Two planetary stages, one behind the other, reduce a hand dial's turning in a prosthetic elbow, and both run in this one fixed internal gear of module 0.5, about planets of 18 teeth on a 9 mm radius and suns of 18 teeth. Taking the housing web's face as zero, four planets lie 0.3 to 4.5 mm in front of it and three lie 1.35 to 3.85 mm behind it, inside the web's 31.2 mm bore; the housing's bore in front is 42.6 mm, and a turning cup begins at 5.5 mm. The web is 4 mm thick and offers six M2 threads, every 60° from 0°, and a slip-fit hole for a 3 mm pin at 210°, all on an 18 mm radius. The pin is pressed into the gear from behind and reaches 7.1 mm in front of the web's face, into a slot in the cup, whose turning it stops at both ends. The gear must hold 3.4 N m, turned slowly by hand, and 150 are needed a year.

Suns and planets of 18 teeth ask for 18 + 2 × 18 = 54 teeth here, a pitch circle of 27 mm. Both stages can share them, so the teeth run straight through and are broached in one pass. The blank is turned from 42CrMo4 as sold. The four slower planets load each mesh with only about 50 N (2.7 N m / 13.5 mm / 4), so no hardening follows.

A flange of 42.56 mm, 4.5 mm thick, centres the gear in the bore and lies on the web, 1 mm clear of the cup. A 31 mm sleeve reaches 3.9 mm into the web for the other stage and keeps nearly 1.4 mm of wall behind the tooth roots. Six countersinks keep the screw heads flush, away from the cup. The pin's hole is a press fit and fixes the gear's angle. The teeth are cut 0.05 mm thin for backlash.

The part in CadQuery (millimetres):

```python
"""Ring gear. Its teeth serve both stages. The cup's stop pin goes right through it, and clocks it in the housing's web. The web's face, the brief's zero, is at Z = 14 here, and the front is towards -Z."""

import math
import cadquery as cq

LEAD = 0.3
DRUM_BORE = 42.6
WEB = (14, 18)
MODULE = 0.5
SUN_TEETH = 18
PLANET_TEETH = 18
BACKLASH = 0.05
RING_TEETH = SUN_TEETH + 2 * PLANET_TEETH
RING_GEAR, RING_SLEEVE_D, RING_SLEEVE_END = (9.5, WEB[0]), 31, 17.9
WEB_SCREW_R = 18
GEAR_SCREWS = range(0, 360, 60)
CUP_STOP_R = 18
CUP_STOP_ANGLE = 210
COUNTERSUNK = {1.6: (3.2, 0.8, 0.9), 2: (4.48, 1.24, 1.3), 2.5: (5.6, 1.55, 1.5), 3: (6.72, 1.86, 2)}
CLEAR = {1.6: 1.8, 2: 2.4, 2.5: 2.9, 3: 3.4, 4: 4.5}
PRESS = 0.02


def polar(r, angle):
    return r * math.cos(math.radians(angle)), r * math.sin(math.radians(angle))


def circle_of(r, angles):
    return [polar(r, a) for a in angles]


def tooth_points(teeth, tip, root, thicker):
    """For each involute tooth, its flanks as (root, pitch, tip) points: first the rising one, then the falling one."""
    pitch_r = MODULE * teeth / 2
    base_r = pitch_r * math.cos(math.radians(20))
    involute = lambda r: math.tan(a := math.acos(min(base_r / r, 1))) - a
    half = lambda r: math.degrees((math.pi * MODULE / 2 + thicker) / 2 / pitch_r + involute(pitch_r) - involute(r))
    radii = (pitch_r - root * MODULE, pitch_r, pitch_r + tip * MODULE)
    return [([polar(r, 360 * k / teeth - half(r)) for r in radii], [polar(r, 360 * k / teeth + half(r)) for r in radii[::-1]]) for k in range(teeth)]


def gear_outline(workplane, teeth, tip=1, root=1.17, thicker=-BACKLASH):
    flanks = [flank for tooth in tooth_points(teeth, tip, root, thicker) for flank in tooth]
    outline = workplane.moveTo(*flanks[0][0])
    for flank, following in zip(flanks, flanks[1:]):
        outline = outline.threePointArc(*flank[1:]).lineTo(*following[0])
    return outline.threePointArc(*flanks[-1][1:]).close()


CUP_STOP_AT = polar(CUP_STOP_R, CUP_STOP_ANGLE)
RING_GEAR_GAPS = dict(teeth=RING_TEETH, tip=1.25, root=0.8, thicker=BACKLASH)

gaps = (
    gear_outline(cq.Workplane("XY", origin=(0, 0, RING_GEAR[0])), **RING_GEAR_GAPS)
    .extrude(RING_SLEEVE_END - RING_GEAR[0])
    .rotate((0, 0, 0), (0, 0, 1), 180 / RING_TEETH)
)

sleeve = (
    cq.Workplane("XY", origin=(0, 0, RING_GEAR[1]))
    .circle(RING_SLEEVE_D / 2)
    .extrude(RING_SLEEVE_END - RING_GEAR[1])
    .faces(">Z")
    .edges()
    .chamfer(LEAD)
)

gear = (
    cq.Workplane("XY", origin=(0, 0, RING_GEAR[0]))
    .circle((DRUM_BORE - 0.04) / 2)
    .extrude(RING_GEAR[1] - RING_GEAR[0])
    .edges("%CIRCLE")
    .chamfer(LEAD)
    .union(sleeve)
    .cut(gaps)
)

gear = (
    gear.faces("<Z")
    .workplane(origin=(0, 0, RING_GEAR[0]))
    .pushPoints(circle_of(WEB_SCREW_R, GEAR_SCREWS))
    .cskHole(CLEAR[2], COUNTERSUNK[2][0], 90)
)

stop_hole = (
    cq.Workplane("XY", origin=(0, 0, RING_GEAR[1]))
    .pushPoints([CUP_STOP_AT])
    .circle((3 - PRESS) / 2)
    .extrude(-6)
)

result = gear.cut(stop_hole)
```
